This part covers the dial of a watch that shows the time by LEDs. The datum is the centre of its underside.

1. It rests on a ledge that starts at radius 18.2, inside a wall of radius 18.95.
2. A ring seal 0.45 mm thick and 0.8 mm high fills the gap to the wall and needs about a fifth of squeeze. It alone holds the part.
3. A bezel with a 37.4 mm opening surrounds it, up to a height of 1.5 mm.
4. Light comes through between radii 15.5 and 18.1.
5. A steel disc, 27.5 mm across and 0.5 mm thick, is bonded into the front and must end level with it.
6. Total height: 4 mm at most.
7. Water at 3 bar from the front; up to 60 °C in a parked car.
8. Low cost at 20,000 a year.

Clear acrylic, injection moulded, gives the recess and the dome in one shot, where glass would have to be ground. It scratches more easily.

The radius of 18.6 mm leaves 0.35 for the 0.45 ring, a 22% squeeze. That band is turned after moulding, since the seal depends on it. A small chamfer at the bottom leads the lens into the ring.

The recess is 0.1 mm larger in radius than the disc and 0.6 deep, which leaves 0.1 under the disc for elastic adhesive. From 20 to 60 °C acrylic outgrows steel by about 13.75 × 53e-6 × 40 = 0.03 mm in radius, and the adhesive gives by that much.

Under the recess 2.5 mm remain. As a simply supported plate it sees about 20 MPa at 3 bar, well below acrylic's strength. Outside the recess the front falls in a curve of 11 mm radius, from 3.1 to 1.5 mm high at the bezel. The gate sits at the centre of the underside, where the disc hides it.

The model, in OpenSCAD:

```openscad
// Lens. Domed over the light rings, with a recess for the centre disc. It is pressed into its seal, down to the case's flange.

$fn = 96;

FLANGE_T = 0.4;
LEAD = 0.1;
CELL_H = 1.6;
RETAINER_T = 0.3;
RETAINER_Z = 0.8;
CONTACT_GAP = 0.6;
FILM_T = 0.2;
BOARD_T = 0.8;
BAFFLE_H = 1.4;
MASK_T = 0.2;
CELL_Z = RETAINER_Z + RETAINER_T;
BOARD_Z = CELL_Z + 2 * CELL_H + CONTACT_GAP;
BAFFLE_Z = BOARD_Z + BOARD_T;
MASK_Z = BAFFLE_Z + BAFFLE_H + FILM_T;
FLANGE_Z = MASK_Z + MASK_T;
LENS_Z = FLANGE_Z + FLANGE_T;
BEZEL_TOP = 9.4;
LENS_R = 18.6;
LENS_DOME_R = 11;
FACE_Z = 11;
DISC_R = 13.75;
DISC_T = 0.5;
DISC_BOND = 0.1; // room for elastic adhesive

recess = DISC_R + 0.1;
top = FACE_Z - LENS_Z;
rim = BEZEL_TOP - LENS_Z;
floor = top - DISC_T - DISC_BOND;

// Points of the arc from a to b, counterclockwise, with radius r
function arc(a, b, r, steps = 24) =
    let (
        d = b - a,
        half = norm(d) / 2,
        c = (a + b) / 2 + [-d.y, d.x] / norm(d) * sqrt(r * r - half * half),
        start = atan2(a.y - c.y, a.x - c.x),
        sweep = 2 * asin(half / r)
    )
    [for (i = [0 : steps])
        i == 0 ? a
        : i == steps ? b
        : c + r * [cos(start + sweep * i / steps), sin(start + sweep * i / steps)]];

module lens() {
    rotate_extrude($fn = 192)
        polygon(concat(
            [
                [recess, top],
                [recess, floor],
                [0, floor],
                [0, 0],
                [LENS_R - LEAD, 0],
                [LENS_R, 2 * LEAD]
            ],
            arc([LENS_R, rim], [recess + 0.3, top], LENS_DOME_R)
        ));
}

lens();
```
